A decoy's hollow HDPE head ends in a flat foot with a 102 mm hole in a 2 mm wall; this piece closes it and lets the head be pushed onto its drive and pulled off by hand. With the foot as zero and heights upward, the drive's cup has a bore of 50 mm at 29.5 mm, widening 1 degree a side to its rim at 59.5 mm, with a 4.5 mm key slot at the rear and, in two springy side tongues, windows 8 mm wide and 4 mm high with top edges at 55 mm. Round the cup stand a fixed guard of 31.3 mm radius up to 39.5 mm and a rim of 48 mm radius up to 6.4 mm, past which rain must not run, while the neck inside leaves 36 mm of radius at 63 mm height. The joint passes 0.83 N m and a 4 N side wind, and 3,000 are made a year.

The head has to reach down over the cup and into it at once. A blown shell cannot have such a recess, so it is moulded apart, in HDPE so that it spin-welds to the head. A 101.7 mm pilot centres it, and a 106 mm flange, 1 mm thick, covers the joint.

From there a cone, its wall 1.5 mm thick at the foot and 2 mm at the top, rises clear of guard and cup, and a closed spigot comes back down into the bore with 0.15 mm of play a side. The skirt hangs outside the fixed rim with about 1.2 mm between them, so rain drips off outside.

A 4.2 mm key sets straight ahead and carries the torque: 0.83 N m at 26 mm is 32 N. Two barbs, 6 mm wide and 0.6 mm proud, lift the tongues by 0.45 mm and click into the windows. Their tops slope slightly, so a firm pull frees the head. Two openings in the roof let mould pins form those tops, and vent the head.

The part in build123d (millimetres):

```python
"""Neck plug. Closes the neck and carries its spigot. A blown shell can't have this recess, so it is moulded apart and spin-welded in"""

import math
from build123d import *

SEAM_GAP = 2.5  # CUP_Z, CATCH_Z, BARB_Z and cup_wall's z count from the body's deck, this far below the head's foot; the plug's z = 0 is the foot
HEAD_WALL = 2
DRAFT, BORE_DRAFT = 1, 0.55
WELD_PLAY = 0.15  # a side, on the pilot of the spin weld
CUP_Z, CUP_FLOOR, CUP_DEPTH, CUP_R, CUP_WALL = 29, 3, 30, 25, 2
CUP_SEAT = CUP_Z + CUP_FLOOR
CUP_TOP = CUP_SEAT + CUP_DEPTH
KEY_W = 4.5
KEY_PLAY = 0.3
CUP_PLAY = 0.15
CATCH_Z = CUP_TOP - 4.5
BARB, BARB_W, BARB_RAMP, BARB_Z = 0.6, 6, 0.27, CATCH_Z - 0.15  # the head clicks on with about 10 N, and pulls off with about 50
HEAD_MOUTH_R, PLUG_FLANGE_R, PLUG_FLANGE_T, PLUG_WALL, PLUG_SKIRT, PLUG_TOP_R = 51, 53, 1, 2, 8, 31


def lean(height, angle=DRAFT):
    """How far a drafted wall leans over that height."""
    return height * math.tan(math.radians(angle))


def outline(*points):
    """A half section through (radius, height) points, to be revolved."""
    with BuildSketch(Plane.XZ) as section:
        Polygon(*points, align=None)
    return section.sketch


def cup_wall(z):
    """The radius of the cup's bore at that height."""
    return CUP_R + lean(z - CUP_SEAT)


def plug_notches():
    """The two openings through which the mould forms the tops of the barbs; they also vent the head."""
    with BuildPart() as notches:
        with BuildSketch(Plane.XY.offset(BARB_Z - SEAM_GAP)):
            with PolarLocations(CUP_R - 0.2, 2, 90):
                Rectangle(2 * CUP_WALL + 1.6, BARB_W + 0.4)
        extrude(amount=CUP_TOP - BARB_Z + 2 * PLUG_WALL, taper=-3)
    return notches.part


foot, roof, catch = (z - SEAM_GAP for z in (CUP_SEAT, CUP_TOP + 1.5, BARB_Z))
spigot = lambda z: cup_wall(z + SEAM_GAP) - CUP_PLAY
pilot, top = HEAD_MOUTH_R - WELD_PLAY, roof + PLUG_WALL
skirt = pilot - 0.8 * PLUG_WALL
barb = outline((spigot(catch) - 1, catch - 2.6), (spigot(catch) - 0.1, catch - 2.6), (spigot(catch) + BARB, catch - 0.8),
               (spigot(catch) + BARB, catch - BARB_RAMP), (spigot(catch), catch), (spigot(catch) - 1, catch))
sweep = math.degrees(BARB_W / CUP_R)
notches = plug_notches()
with BuildPart() as plug:
    revolve(outline(
        (0, foot), (spigot(foot) - 1.2, foot), (spigot(foot + 2), foot + 2), (spigot(roof), roof), (PLUG_TOP_R, roof),
        (skirt - lean(PLUG_SKIRT), PLUG_SKIRT - 0.3), (skirt, -PLUG_FLANGE_T), (PLUG_FLANGE_R, -PLUG_FLANGE_T), (PLUG_FLANGE_R, 0),
        (pilot, 0), (pilot - lean(HEAD_WALL), HEAD_WALL), (pilot - 2 * lean(PLUG_SKIRT), PLUG_SKIRT), (PLUG_TOP_R + 1.5, top), (spigot(top) - PLUG_WALL, top),
        (spigot(foot) - PLUG_WALL, foot + PLUG_WALL + 1), (spigot(foot) - PLUG_WALL - 1, foot + PLUG_WALL), (0, foot + PLUG_WALL)), axis=Axis.Z)
    add(notches, mode=Mode.SUBTRACT)
    for turn in (90, 270):
        revolve(barb.rotate(Axis.Z, turn - sweep / 2), Axis.Z, sweep)
    with BuildSketch(Plane.XY.offset(roof)):  # key, which carries the torque
        with Locations((CUP_R + 0.8, 0)):
            Rectangle(2 * CUP_WALL, KEY_W - KEY_PLAY)
    key = extrude(amount=-CUP_DEPTH / 2, taper=BORE_DRAFT)
    extrude(key.faces().sort_by(Axis.Z)[0], amount=2, dir=(0, 0, -1), taper=25)  # lead-in

result = plug.part
```
